- Draws a tapered glass plug into its barrel by pushing a clip on the plug's tail away from the barrel.
- Datum: the barrel's end face, flat from 15.6 to 22.5 mm diameter around an open mouth.
- The tail, 10 mm across, runs out through the centre. Its 15.1 mm shoulder sits 1 mm inside the mouth and moves with it.
- The clip's near face is 13 mm from the datum. Its two wire legs lie 2 to 5 mm either side of the centre plane and reach at least 11 mm from the axis.
- Force at 13 mm: above 5.3 N, to beat vapour, and below 9 N, to keep the plug easy to turn.
- The user may pull the plug until the spring is solid; it must recover.
- Outside the liquid, with odd splashes of dilute acid; 121 °C in the autoclave.
- 4,000 a year.

One end must span a 15.6 mm mouth and the other must centre on a 10 mm tail. A straight spring that fits the tail would slip into the mouth and push on the plug's shoulder, which gives no pull. So the spring is conical, wound from 1 mm stainless spring wire and passivated against splashes.

- **Wide end:** two thirds of a flat turn, 16.5 mm mean, lies on the end face.
- **Middle:** 2.5 open turns narrow toward the clip, at 1.24 N/mm.
- **Narrow end:** two close turns, 10.5 mm inside, clear the tail by 0.25 mm a side and press on the clip's legs.

The shape shown is the fitted one, about 13 mm long. After winding, the open turns are set to a pitch of 5.96 mm for a free length of 18 mm, so that 5 mm of squeeze gives 6.2 N. The rate does not hold until the spring is solid. The widest open turn goes flat at about 12 N, and the smallest needs 70,000 × 5.96 / (64 × 5.75³) = 34 N, or 8 × 34 × 11.5 / π = 996 MPa before the curvature factor. That is about half the wire's tensile strength, enough to leave a spring shorter and weaker if it is only wound to length. So the open turns must first be wound longer, and the spring pressed solid a few times until its free length settles at 18 mm; after that it recovers.

The part in CadQuery (millimetres):

```python
"""Spring. Its wide turn bears on the barrel and its close turns on the clip: it draws the plug into its seat with 6 N."""

import math

import cadquery as cq

WIRE = 1
SPRING_WIDE_D, SPRING_SMALL_D, SPRING_L = 17.5, 12.5, 13  # the wide turn spans the barrel's bore, the small ones centre on the tail
SEAT_WIND, OPEN_WIND, CLOSE_WIND = 240, 900, 720  # degrees: flat on the barrel, open and narrowing, close round the tail
CLOSE_PITCH = 1.05
SPRING_PRESS = 0.3
WIDE_R, SMALL_R = (SPRING_WIDE_D - WIRE) / 2, (SPRING_SMALL_D - WIRE) / 2
CLOSE_RISE = CLOSE_PITCH * CLOSE_WIND / 360


def winding(length=SPRING_L + SPRING_PRESS):
    """The spring from its wide end, at this length: degrees wound, first radius, last radius, pitch."""
    rise = length - WIRE - CLOSE_RISE
    return [(SEAT_WIND, WIDE_R, WIDE_R, 0), (OPEN_WIND, WIDE_R, SMALL_R, rise * 360 / OPEN_WIND),
            (CLOSE_WIND, SMALL_R, SMALL_R, CLOSE_PITCH)]


angle, z, points = 180 + SEAT_WIND, WIRE / 2, []
for wind, first, last, pitch in winding():
    for a in range(10 if points else 0, wind + 1, 10):
        r, turn = first + (last - first) * a / wind, math.radians(angle - a)
        points.append((r * math.cos(turn), r * math.sin(turn), z + pitch * a / 360))
    angle, z = angle - wind, z + pitch * wind / 360

coil = cq.Workplane("XY").spline(points)
start = cq.Plane(origin=points[0], normal=coil.val().tangentAt(0))
result = cq.Workplane(start).circle(WIRE / 2).sweep(coil, isFrenet=True)
```
